The navigation computer of a delivery robot has to come out through a hatch at the rear, with as few screws as possible. This part carries it.

Datum: the computer's upper mounting face, and the rear face of a fixed steel hanger. Forward means away from the hatch.
- Computer: 0.9 kg, 140 x 110 x 46 mm, hanging below the datum with its sockets to the rear. Four 3.4 mm holes in lugs at its front and rear, 60 mm to each side, 16 and 138 mm forward of the hanger's face.
- Hanger: two M4 threads 30 mm to each side, 16 mm above the datum. Its face is 84 mm wide and starts 7 mm above the datum.
- The hatch opening is 160 mm wide at its top edge, 26 mm above the datum.
- Door sills may triple the weight for a moment.
- 1,000 a year.

I make the part an L: a flat shelf with a flange turned up at its rear end. The flange lies against the hanger's rear face and is held by two M4 screws that point at the hatch. Unplug the computer, hold it from below while undoing those two, since nothing else carries it, and shelf and computer slide out together.

The shelf is 140 mm wide, as wide as the computer, and runs 144 mm forward of the hanger. The flange is 24 mm tall, so it passes under the hatch's edge. The computer is screwed up from below into M3 threads in the shelf, which leaves no nuts to lose inside the robot.

Sheet of 2.5 mm DC01 is enough. Computer and shelf pull with about 1 N m at the flange, 3 N m over a sill, and over the fold's 140 mm of width that bends the sheet with about 20 MPa. At the two screws only about 50 mm of the flange's width carries it, with about 60 MPa; DC01 yields at 140 MPa or more. It is laser-cut, folded once, tapped and zinc plated.

The model, in CadQuery:

```python
"""Computer shelf.

z = 0 is the computer's upper mounting face; the hanger's rear face is at y = 122, and +y points to the hatch.
SHELF_Z and SHELF_SCREW_Z are heights above the floor.
"""

import cadquery as cq

SIDES = (-1, 1)
CLEAR = {3: 3.4, 4: 4.5, 5: 5.5, 6: 6.6, 8: 9}  # ISO 273 clearance holes
COMPUTER, COMPUTER_Y, COMPUTER_BOLTS = (140, 110, 46), 45, (120, 122)
SHELF_T = 2.5
SHELF_Y = 122
SHELF_Z = 396
SHELF_SCREW_X = 30
SHELF_SCREW_Z = 412

front = COMPUTER_Y - COMPUTER_BOLTS[1] / 2 - 6
back = SHELF_Y + SHELF_T
screw_z = SHELF_SCREW_Z - SHELF_Z
top = screw_z + 8

# bent sheet; the inside radius is one thickness
shelf = (
    cq.Workplane("YZ")
    .polyline([(front, 0), (back, 0), (back, top), (SHELF_Y, top), (SHELF_Y, SHELF_T), (front, SHELF_T)])
    .close()
    .extrude(COMPUTER[0] / 2, both=True)
)
shelf = shelf.edges(cq.selectors.NearestToPointSelector((0, SHELF_Y, SHELF_T))).fillet(SHELF_T)
shelf = shelf.edges("|X and >Y and <Z").fillet(2 * SHELF_T)

# computer bolts
shelf = (
    shelf.copyWorkplane(cq.Workplane("XY", origin=(0, COMPUTER_Y, SHELF_T)))
    .rarray(*COMPUTER_BOLTS, 2, 2)
    .hole(3)
)

# hanger screws
shelf = (
    shelf.copyWorkplane(cq.Workplane("XZ", origin=(0, SHELF_Y, screw_z)))
    .pushPoints([(s * SHELF_SCREW_X, 0) for s in SIDES])
    .hole(CLEAR[4])
)

result = shelf
```
